An operator's screen housing tilts on two hinges at the front of a cabinet. Each hinge needs a support that reaches out from under a deck through a slot in the front panel.

Datum: deck underside (z = 0); y runs to the back, and the cabinet's face is at y = -350.

- Pivot at y = -359.5, z = -30. The hinge's steel barrel is 18 mm across and lies along x.
- The hinge's strap lies against one side face, with M4 screws 32 and 54 mm behind the pivot. It takes friction torque only.
- The deck is 10 mm aluminium and can be tapped M5 from y = -317 back.
- The slot is 37 mm wide, from z = -66 to -10. The strap and the housing's arm share it.
- Someone leaning on one corner of the housing puts 2,100 N on the barrel, downward.

We build 500 of these a year.

The barrel's load should go straight into the metal and not through the strap's screws, so the barrel sits in a reamed 18 mm bore. The rest is a flat blade, cut by laser from 10 mm aluminium plate, which leaves the slot free for strap and arm.

Below the bore the eye has 6 mm of metal, and 4 mm above and in front. The lower lip works hardest. Taken alone, 6 mm behind the bore's middle, it sees 2,100 x 6 / (10 x 8.3² / 6) = 110 MPa, well under the alloy's yield of about 275. The neck behind is 28 mm deep and sees 22 MPa.

The body runs back to y = -235 under the deck. That long heel keeps the prying low: the front M5 screw pulls with about 2.4 kN. Both M5 screws pass up through the body's 42 mm depth. Two M4 threads take the strap.

The model, in build123d:

```python
"""Console bracket. Hangs under the upper deck and reaches through the fascia; the barrel of a friction hinge sits in its eye."""

import copy
from build123d import *

RIGHT = (1, 0, 0)
LEFT = (-1, 0, 0)
BACK = (0, 1, 0)
UP = (0, 0, 1)
BOTH = (-1, 1)
CUT = Mode.SUBTRACT
DEPTH = 700
FRONT = -DEPTH / 2
INNER, PLATE = 500, 10  # half the room between the side frames; thickness of frames and decks
UPPER_Z = 1046
CONSOLE_AT, SLOPE = (200, FRONT, 1028), 25
ARM_X, CONSOLE_PIVOT, ARM_BRACKET = 235, (-18, -16), ((-346, -235), 42)
TILT_BARREL = 18
TILT_EYE = 13
AXES = {"x": (Plane.YZ, 1, RIGHT), "y": (Plane.XZ, -1, BACK), "z": (Plane.XY, 1, UP)}
PITCH = {2.5: 0.45, 3: 0.5, 4: 0.7, 5: 0.8, 6: 1, 8: 1.25, 12: 1}
CLEARANCE = {2.5: 2.9, 3: 3.4, 3.5: 3.9, 4: 4.5, 5: 5.5, 6: 6.6}
STANDING = (Align.CENTER, Align.CENTER, Align.MIN)


def about(middle, size):
    return middle - size / 2, middle + size / 2


def facing(point, way):
    """A place at the point whose z looks along the way."""
    return Location(Plane(point, z_dir=way))


def section(axis, at):
    plane, sign, _ = AXES[axis]
    return plane.offset(sign * at)


def rod(d, points, way, length, mode=Mode.ADD):
    """A cylinder from each of the points along the way."""
    with Locations(*[facing(p, way) for p in points]):
        Cylinder(d / 2, length, align=STANDING, mode=mode)


def prism(axis, span, corners, mode=Mode.ADD):
    """An outline across the axis, extruded over the span. A corner's third number rounds it."""
    with BuildPart() as solid:
        with BuildSketch(section(axis, min(span))) as outline:
            Polygon(*[c[:2] for c in corners], align=None)
            for u, v, radius in (c for c in corners if len(c) == 3):
                fillet(outline.vertices().sort_by_distance((u, v, 0))[0], radius)
        extrude(amount=abs(span[1] - span[0]), dir=AXES[axis][2])
    add(solid.part, mode=mode)


def grid(x, y, z):
    """Every point with one of those x, y and z."""
    x, y, z = ([v] if isinstance(v, (int, float)) else v for v in (x, y, z))
    return [(a, b, c) for a in x for b in y for c in z]


class Screws:
    """A row of like screws. Each enters its thread at one of the mouths, along the way, and clamps a grip of that thickness."""

    def __init__(self, kind, d, length, mouths, way, grip):
        self.kind, self.d, self.length, self.grip = kind, d, length, grip
        self.places = [facing(p, -Vector(way)) for p in mouths]

    def at(self, *places):
        """The row, once in each of the places."""
        row = copy.copy(self)
        row.places = [a * b for a in places for b in self.places]
        return row

    def within(self, place):
        """The row as a piece that stands at the place sees it."""
        return self.at(place.inverse())

    def both_sides(self):
        row = copy.copy(self)
        flip = lambda v: (-v.X, v.Y, v.Z)
        row.places = self.places + [facing(flip(p.position), flip(p.z_axis.direction)) for p in self.places]
        return row

    def of_side(self, side):
        row = self.both_sides()
        row.places = [p for p in row.places if p.position.X * side > 0]
        return row


def clear(*rows):
    """Clearance holes for the rows' screws."""
    for row in rows:
        with Locations(*row.places):
            Cylinder(CLEARANCE[row.d] / 2, row.grip, align=STANDING, mode=CUT)
        if row.kind == "Countersunk":
            sink = 1.12 * row.d
            with Locations(*[p * Pos(0, 0, row.grip - sink) for p in row.places]):
                Cone(0, sink, sink, align=STANDING, mode=CUT)


def tap(*rows, through=0):
    """Tapped holes for the rows' screws: through that thickness, or blind with the tap drill's run-on."""
    for row in rows:
        pitch = PITCH[row.d]
        depth = through or row.length - row.grip + 2 * pitch
        with Locations(*[p * Rot(180, 0, 0) for p in row.places]):
            Cylinder(row.d / 2, depth, align=STANDING, mode=CUT)
            if not through:
                Cylinder((row.d - pitch) / 2, depth + 2 * pitch, align=STANDING, mode=CUT)


CONSOLE = Pos(CONSOLE_AT) * Rot(SLOPE, 0, 0)
HINGE_SCREWS = Screws("Cap", 4, 12, grid(INNER, (32, 54), 0), RIGHT, 5)
TILT_LEAF_X = 7
TILT_X = ARM_X - PLATE / 2 - TILT_LEAF_X
TILT = Pos((CONSOLE * Pos(0, *CONSOLE_PIVOT)).position)
ARM_BRACKETS = [Pos(CONSOLE_AT[0] + s * (TILT_X - HINGE_SCREWS.grip - PLATE / 2), 0, UPPER_Z - PLATE) for s in BOTH]
ARM_SCREWS = Screws("Cap", 5, 50, grid(0, (-317, -284), 0), UP, ARM_BRACKET[1])
STRAP_SCREWS = Screws("Cap", 4, 12, grid(-HINGE_SCREWS.grip, (32, 54), 0), LEFT, HINGE_SCREWS.grip)  # they take only the hinge's friction
TILT_SCREWS = STRAP_SCREWS.at(Pos(TILT_X, 0, 0)).both_sides().at(TILT)

((front, back), deep), (_, y, z) = ARM_BRACKET, (ARM_BRACKETS[1].inverse() * TILT).position
top, low, nose = z + TILT_EYE, z - TILT_EYE - 2, y - TILT_EYE
with BuildPart() as bracket:
    prism("x", about(0, PLATE), [(back, 0, 1), (front, 0, 1), (front, top, 2), (nose, top, TILT_EYE), (nose, low, TILT_EYE - 1), (front, low, 3), (front + 4, -deep, 3), (back, -deep, 1)])
    rod(TILT_BARREL, [(-PLATE / 2, y, z)], RIGHT, PLATE, CUT)
    clear(ARM_SCREWS)
    tap(TILT_SCREWS.within(ARM_BRACKETS[1]), through=PLATE)

result = bracket.part
```
